- Four of these join the upper frame of a tracked mower to its two track beams; 800 are needed a year.
- Heights are from the ground, widths from the machine's centreline.
- Upper end: welded to a vertical steel face at 400. That face runs from 398 down to 318 at the rear, and to about 290 at the front. At the rear its part below 358 is the open end of a 40 × 40 × 2.5 mm tube, whose side walls stand in line with the leg's. A separate plate closes whatever stays open below it at the rear.
- Lower end: welded all round to a level foot plate whose top is at 176. The plate is centred at 494, and measures 60 across the machine and 54 along it.
- Load: 2.8 kN vertically, acting at the track's middle, 560 from the centreline, when one side's two legs carry the whole 282 kg with a shock factor of 2.
- Mud, water and vibration.

The two ends lie about 92 mm apart sideways and 159 mm in height, so a straight member leaning at 30 degrees joins them. I saw it from 40 × 40 × 2.5 mm S235 square tube. It needs two mitres and no bending.

The load acts 160 mm outside the upper face, so 2.8 kN bends the top with 448 N m. The tube's section modulus is 4,190 mm³, so that is 107 MPa, a little under half of yield. The margin is left for the welds.

The upper cut stands at 60 degrees to a square cut and opens the mouth to 80 mm. It reaches from 295 to 375 in height, which gives a long weld on the vertical face at the front. At the rear the face ends at 318, and below 358 the leg's side walls are butt-welded to the tube's. Welded through, the side walls and the upper wall between 318 and 375 have a modulus of about 3,900 mm³, so 448 N m puts 115 MPa on that joint, still just under half of yield. The lower cut, at 30 degrees, makes a 46 × 40 mm footprint and leaves a land for the weld on every side of the foot plate. The length on the axis is 183.6 mm. The leg is powder-coated with the frame.

CAD program (OpenSCAD, mm):

```openscad
// Leg. Drawn along x, from the middle of its upper cut (335 high, 400 from the centreline) down to its foot.
// The steep cut lies against the vertical face, the flat one on the foot plate.

$fn = 96;

BEAM_TOP = 168;
TUBE = 40;
TUBE_WALL = 2.5;
TUBE_R = 4;
LEG_LEAN = 30;
LEG_Z = 335;
LEG_FOOT = [54, 60, 8];
LEG_L = (LEG_Z - BEAM_TOP - LEG_FOOT[2]) / cos(LEG_LEAN);

module rounded_square(size, r) {
    offset(r = r) square(size - 2 * r, center = true);
}

module square_tube(size, wall, r) {
    difference() {
        rounded_square(size, r);
        rounded_square(size - 2 * wall, r - wall);
    }
}

// Tube along x, its ends cut at start and end degrees from square
module mitred_tube(length, start, end, size, wall, r) {
    intersection() {
        translate([-size, 0, 0])
            rotate([90, 0, 90])
                linear_extrude(height = length + 2 * size)
                    square_tube(size, wall, r);

        linear_extrude(height = 2 * size, center = true)
            polygon([
                [-size * tan(start), -size],
                [length - size * tan(end), -size],
                [length + size * tan(end), size],
                [size * tan(start), size]
            ]);
    }
}

mitred_tube(LEG_L, 90 - LEG_LEAN, -LEG_LEAN, TUBE, TUBE_WALL, TUBE_R);
```
